- Carries two opposed sliding yokes, their belt and drive under a dock's deck. Datum: middle of its floor's upper face; u along, v across, w up.
- Deck underside at w 136; M4 screws at (±240, ±164), (±590, ±164). End walls 1344 apart; the tray is let down between their rims, which are 1302 apart and end level with the lips, and past two switches in the wall at +u, which reach in to u 649.
- Another stage, 352 wide, crosses the middle above w 54; its switch reaches down to w 40, and the switch's cable to w 24.
- Rails at v ±95; M4 screws at u ±60, ±120, ±240, ±420, ±540, ±600.
- Drive block: M6 at (588 and 624, 27); gears and a 50 wide motor plate pass down through the floor at (606, 52.5).
- Idler block, sliding 8: M6 at (-588 and -624, -27), 6 mm pins at (-508 and -624, -49.5). Spring seat: M5 at (-531 and -545, -29).
- M12 switches: (148, 60), (548, 60).
- Cable chains: M4 at (387 and 397, -126), lead at (442, -131), repeated half a turn round.
- A key from below must reach a belt clamp, whose screws travel along v ±12 between u -118 and -548. Air must pass the floor.
- Knock: 300 N along u, at w 198.
- Rain drips in through slots at v ±128. 150 a year.

The tray hangs from the deck and must keep two rails parallel. A hat section folded from 3 mm 5052 does this in one piece: floor, two walls 300 apart outside, and lips that meet the deck at w 136. It is 1290 long, 27 short of each end wall, 6 short of its rim and 4 short of the wall's switches at +u.

The other stage has to cross, so the walls are cut down to w 20, 4 under its switch's cable, over the middle 360. That leaves 4 each side of its 352. The rails run across this weak part and help to carry it. A 300 N knock makes 300 x 0.198 = 59 N m, so the stiffness there is to be tested.

The idler's screws and pins run in slots with 8 of travel. The pins' slots are only 0.2 wider than the pins, to keep the block square. Two windows of 430 x 70 let air and the key through. Eight drains of 30 x 8 lie near the dripping slots. The lips take clinch nuts, so the deck is screwed from above.

The model, in FreeCAD:

```python
"""Lower tray."""

import FreeCAD as App
import Part
from FreeCAD import Vector

DECK_Z = 645
DECK_T = 4
RIM_Z = DECK_Z - DECK_T
STAGE_T, STAGE_R, TRAY_V, TRAY_LIP, CROSSING, CROSSING_W = 3, 3, 150, 26, 180, 20
TRAY_DRAIN, TRAY_DRAINS_U, TRAY_DRAIN_V = (30, 8), (215, 350), 122  # under the deck's slots, outside the rails
GUIDE_V = 95
CLAMP_U = -12
BLOCK = 50
BLOCK_T = 25
BLOCK_V = 14.5
BLOCK_FEET = 18
TENSION_FITTED = 30
TENSION_V = 29
TENSION_POCKETS = (2, 6)
TENSION_SCREWS = (-8, -22)
IDLER_SLIDE = 8
SLIDER = (130, 20, 12)
SLIDER_PINS = (18, -98)
SLIDER_SLOT = 6.2
PAD_SHORT = 40
SENSOR_V = 60
HALL_D = 12
GROMMET_D = 14
CHAIN_U = 22
CHAIN_V = -139
CHAIN_END = 20
CHAIN_EAR = 13
MOTOR_V = BLOCK_V + BLOCK_T
LIP_V = TRAY_V + TRAY_LIP / 2 + 1
TENSION_U = TENSION_POCKETS[0] - BLOCK / 2 - TENSION_FITTED  # the spring's seat, from the idler's axis
CHAIN_SCREWS = (CHAIN_END / 4, 3 * CHAIN_END / 4)

# The lower stage. HOME: the closed carriage's middle; TRAY: half length
FLOOR, HOME, TRAVEL, TRAY = 505, 160, 400, 645
SCREWS = (60, 240, 420, 540)
LIPS = (240, 590)
HIGH = RIM_Z - FLOOR
PULLEY = HOME + TRAVEL + 46
PADS = (HOME - PAD_SHORT, HOME + TRAVEL + PAD_SHORT)
SENSORS = (HOME + CLAMP_U, HOME + TRAVEL + CLAMP_U)

CHAIN_FIXED = HOME + CHAIN_U + TRAVEL / 2
GROMMET_AT = (CHAIN_FIXED + 3 * CHAIN_END, STAGE_T + STAGE_R + 2 * STAGE_T + GROMMET_D / 2 - TRAY_V)  # two thicknesses from the bend
CLEAR = {3: 3.4, 4: 4.5, 5: 5.5, 6: 6.6, 8: 9, 10: 11, 12: 13.5}
CLINCH = {4: 5.4, 5: 6.4}


def hole(u, v, d, top=0):
    """Drill through one thickness of the sheet, down from top."""
    return Part.makeCylinder(d / 2, STAGE_T, Vector(u, v, top - STAGE_T))


def slot(u, v, between, width):
    """Slot along x through the floor; between: the distance of its end centres."""
    a, r, z = between / 2, width / 2, -STAGE_T
    outline = [
        Part.LineSegment(Vector(u - a, v - r, z), Vector(u + a, v - r, z)),
        Part.Arc(Vector(u + a, v - r, z), Vector(u + a + r, v, z), Vector(u + a, v + r, z)),
        Part.LineSegment(Vector(u + a, v + r, z), Vector(u - a, v + r, z)),
        Part.Arc(Vector(u - a, v + r, z), Vector(u - a - r, v, z), Vector(u - a, v - r, z)),
    ]
    return Part.Face(Part.Wire([c.toShape() for c in outline])).extrude(Vector(0, 0, STAGE_T))


def window(u, v, length, width, r):
    """Rectangle with round corners through the floor."""
    box = Part.makeBox(length, width, STAGE_T, Vector(u - length / 2, v - width / 2, -STAGE_T))
    return box.makeFillet(r, [e for e in box.Edges if abs(e.CenterOfMass.z + STAGE_T / 2) < 1e-3])


def bends(shape, points):
    """The long edges that pass through these points of the section."""
    return [e for e in shape.Edges if any(e.CenterOfMass.distanceToPoint(Vector(0, y, z)) < 1e-3 for y, z in points)]


def folded_sheet():
    """Bent sheet with inside radius STAGE_R."""
    t, edge, inner = STAGE_T, TRAY_V + TRAY_LIP, TRAY_V - STAGE_T
    section = [
        (-edge, HIGH - t), (-TRAY_V, HIGH - t), (-TRAY_V, -t), (TRAY_V, -t), (TRAY_V, HIGH - t), (edge, HIGH - t),
        (edge, HIGH), (inner, HIGH), (inner, 0), (-inner, 0), (-inner, HIGH), (-edge, HIGH),
    ]
    points = [Vector(-TRAY, y, z) for y, z in section]
    sheet = Part.Face(Part.makePolygon(points + points[:1])).extrude(Vector(2 * TRAY, 0, 0))
    outside = [(s * y, z) for s in (-1, 1) for y, z in ((TRAY_V, -t), (inner, HIGH))]
    inside = [(s * y, z) for s in (-1, 1) for y, z in ((inner, 0), (TRAY_V, HIGH - t))]
    sheet = sheet.makeFillet(STAGE_R + t, bends(sheet, outside))
    return sheet.makeFillet(STAGE_R, bends(sheet, inside))


block_v = BLOCK_V + BLOCK_T / 2
cuts = [window(PULLEY, MOTOR_V + 13, BLOCK + 6, 30, 3)]  # the gears and the motor's plate pass here
for side in (-1, 1):
    cuts.append(hole(PULLEY + side * BLOCK_FEET, block_v, CLEAR[6]))
    cuts.append(slot(-PULLEY + side * BLOCK_FEET, -block_v, IDLER_SLIDE, CLEAR[6]))  # the idler slides here to tighten the belt
for u in SLIDER_PINS:
    cuts.append(slot(-PULLEY - u, -MOTOR_V - SLIDER[1] / 2, IDLER_SLIDE, SLIDER_SLOT))  # and is guided here
for u in TENSION_SCREWS:
    cuts.append(hole(-PULLEY - TENSION_U - u, -TENSION_V, CLEAR[5]))
for su in (-1, 1):
    for sv in (-1, 1):
        for u in TRAY_DRAINS_U:
            cuts.append(slot(su * u, sv * TRAY_DRAIN_V, TRAY_DRAIN[0] - TRAY_DRAIN[1], TRAY_DRAIN[1]))
        for u in SCREWS + PADS:
            cuts.append(hole(su * u, sv * GUIDE_V, CLEAR[4]))
        for u in LIPS:
            cuts.append(hole(su * u, sv * LIP_V, CLINCH[4], HIGH))
for u in SENSORS:
    cuts.append(hole(u, SENSOR_V, HALL_D + 0.3))
for side in (-1, 1):
    cuts.append(window(side * (HOME + TRAVEL / 2 - 50), 0, TRAVEL + 30, 70, 15))  # way for air, and for the key to the lower belt clamp

crossing = Part.makeBox(2 * CROSSING, 4 * TRAY_V, 2 * HIGH, Vector(-CROSSING, -2 * TRAY_V, CROSSING_W))
crossing = crossing.makeFillet(8, [e for e in crossing.Edges if abs(e.CenterOfMass.y) < 1e-3])
cuts.append(crossing)  # the upper stage crosses here

for half in (1, -1):
    cuts.append(hole(half * GROMMET_AT[0], half * GROMMET_AT[1], GROMMET_D))
    for u in CHAIN_SCREWS:
        cuts.append(hole(half * (CHAIN_FIXED + u), half * (CHAIN_V + CHAIN_EAR), CLEAR[4]))

tray = folded_sheet().cut(cuts)

result = tray
Part.show(result)
```
